In a robot's wrist this plate joins two cranks, which turn it through 90°, to the gripper below. From the flip axis, the cranks' feet are at z = -19 mm with M6 threads at x = ±15 mm, y = -27 and -13 mm; the gripper's face is at z = -31 mm with four M6 screws at x = ±20 mm, y = -60 and 0 mm. Two adjustable M6 stop bolts at x = 33 mm travel with the plate: one points up at y = -44 mm, the other points along +y from about z = -25 mm. The wrist presses on its stops with up to 16.5 N·m, the gripper carries 5 kg at 145 mm along and 130 mm out, and 400 wrists are built a year.

The two faces are 12 mm apart, so the plate is 12 mm thick. At 80 × 90 mm it covers both screw patterns and the stop bolts.

The cranks' screws come from below. Their heads sink into 6.5 mm counterbores, so the gripper still lies flat, and 5.5 mm of metal remains under each head. The gripper's four holes are threaded right through.

One stop bolt stands in the upper face. The other goes into the front edge, where M6 leaves 3 mm of metal above and below. That bolt is the harder loaded, at 16.5 / 0.025 = 660 N, and it presses straight into the plate.

Aluminium 6061 keeps the turning mass low. The plate is milled, because it needs two flat faces and counterbores; the edge thread is cut in a jig.

The model, in OpenSCAD:

```openscad
// Flip plate; z = 0 is the gripper's face, 31 mm below the flip axis, and x and y are as in the brief.

$fn = 96;
eps = 0.01;

// M6: thread, pitch, clearance hole and counterbore [diameter, depth]
M6 = 6;
PITCH = 1;
CLEAR = 6.6;
COUNTERBORE = [11, 6.5];

YOKE_W = 74;
YOKE_CHEEK = 8;
CRANK_T = 21.8;
CRANK_X = 4.1;
CRANK_SCREWS = [-27, -13];
FLIP_PLATE = [80, 90, 12];
FLIP_PLATE_Y = -30;
CORNER_R = 2;
TOOL_SCREWS = [for (x = [-20, 20], y = [-60, 0]) [x, y]];
STOP_BOLT_X = (YOKE_W - YOKE_CHEEK) / 2;
STOP_BOLT_Y = -44;
STOP_BOLT_THREAD = 13;

CRANK_SCREW_X = (2 * CRANK_X + CRANK_T) / 2;
CRANK_SCREW_HOLES = [for (x = [-CRANK_SCREW_X, CRANK_SCREW_X], y = CRANK_SCREWS) [x, y]];
FLIP_PLATE_FRONT = FLIP_PLATE_Y + FLIP_PLATE[1] / 2;

thick = FLIP_PLATE[2];

module rounded(size, radius) {
    offset(r = radius) offset(delta = -radius) square(size, center = true);
}

// A hole up from z = 0, open at the bottom.
module hole(diameter, depth) {
    translate([0, 0, -eps]) cylinder(d = diameter, h = depth + eps);
}

// Blind threads, with the tap drill's run beyond them.
module tapped(size, pitch, depth) {
    hole(size, depth);
    hole(size - pitch, depth + ceil(3 * pitch));
}

module counterbored(depth) {
    hole(CLEAR, depth);
    hole(COUNTERBORE[0], COUNTERBORE[1]);
}

difference() {
    translate([0, FLIP_PLATE_Y, 0])
        linear_extrude(thick)
            rounded([FLIP_PLATE[0], FLIP_PLATE[1]], CORNER_R);

    for (p = CRANK_SCREW_HOLES)
        translate(p) counterbored(thick + eps);

    for (p = concat(TOOL_SCREWS, [[STOP_BOLT_X, STOP_BOLT_Y]]))
        translate(p) hole(M6, thick + eps);

    translate([STOP_BOLT_X, FLIP_PLATE_FRONT, thick / 2])
        rotate([90, 0, 0])
            tapped(M6, PITCH, STOP_BOLT_THREAD);
}
```
